Where the pump shaft of a pool cleaner leaves its dry motor box, one part must steady the shaft and keep the water out. Heights are from the motor's front face, upward.

- Shaft: 8 mm, 2,800 rpm, with a 10 mm shoulder up to 0.5 mm.
- A 608 bearing (8 × 22 × 7) is already pressed on the shaft against that shoulder. It must slide in with the motor and take no thrust; the motor's own bearings carry the impeller's 7 N.
- Above it sit two shaft seals, 8 × 16 × 7.
- The box's moulded neck has a recess of 30.4 mm up to 2 mm, then a bore of about 26.3 mm up to 14 mm. An O-ring of 22.5 × 2 seals there.
- The motor is screwed up against the neck from inside.
- The impeller begins at 37 mm.
- The upper end stands in chlorinated water.
- 30,000 a year.

Bearing and seals must run true to each other, which a drafted plastic neck can't promise. I turn the gland from bar and cut both inner seats in one chucking. Brass C360 cuts fastest. Its weakness is that pool water can draw the zinc out of the wet end, so it needs a soak test.

A flange of 30 by 2 mm lies in the neck's recess, and the motor's face traps it there; no screws are needed. The bearing seat is 22.01 mm wide, so the ring slides in by hand, and 8 mm deep, which leaves 0.5 mm at each face and keeps the thrust out. The seals follow in a 16 mm bore, under a lip with a 10 mm hole.

The O-ring groove lies from 9.5 to 12.2 mm, beside the seals, where 3.5 mm of wall remains under it. Beside the bearing only 0.5 mm would.

The part in build123d (millimetres):

```python
"""Pump gland. Holds the shaft's steady bearing and its two seals; an O-ring seals it in the motor box's neck."""

from build123d import *

SEAL_D = 16
SEAL_WIDE = 7
GLAND_D = 26
GLAND_FLANGE = 30
GLAND_COLLAR = 2
GLAND_LONG = 24
GLAND_LIP = 10
GLAND_GROOVE, BEARING_D, BEARING_WIDE, BEARING_FLOAT = (9.5, 12.2, 23), 22, 7, 0.5  # O-ring 22.5 x 2; bearing 608, and the room at each of its faces
BEARING_BORE, BEARING_SEAT = BEARING_D + 0.01, BEARING_WIDE + 2 * BEARING_FLOAT  # H7: the outer ring slides in, and leaves the thrust to the motor's bearings

low, high, root = GLAND_GROOVE
seals = BEARING_SEAT + 2 * SEAL_WIDE
with BuildPart() as gland:
    with BuildSketch(Plane.XZ):
        Polygon((BEARING_BORE / 2 + 0.4, 0), (GLAND_FLANGE / 2, 0), (GLAND_FLANGE / 2, GLAND_COLLAR), (GLAND_D / 2, GLAND_COLLAR), (GLAND_D / 2, low), (root / 2, low), (root / 2, high), (GLAND_D / 2, high),
                (GLAND_D / 2, GLAND_LONG - 1), (GLAND_D / 2 - 1, GLAND_LONG), (GLAND_LIP / 2, GLAND_LONG), (GLAND_LIP / 2, seals), (SEAL_D / 2, seals), (SEAL_D / 2, BEARING_SEAT + 0.5),
                (SEAL_D / 2 + 0.5, BEARING_SEAT), (BEARING_BORE / 2, BEARING_SEAT), (BEARING_BORE / 2, 0.4), align=None)
    revolve(axis=Axis.Z)

result = gland.part
```
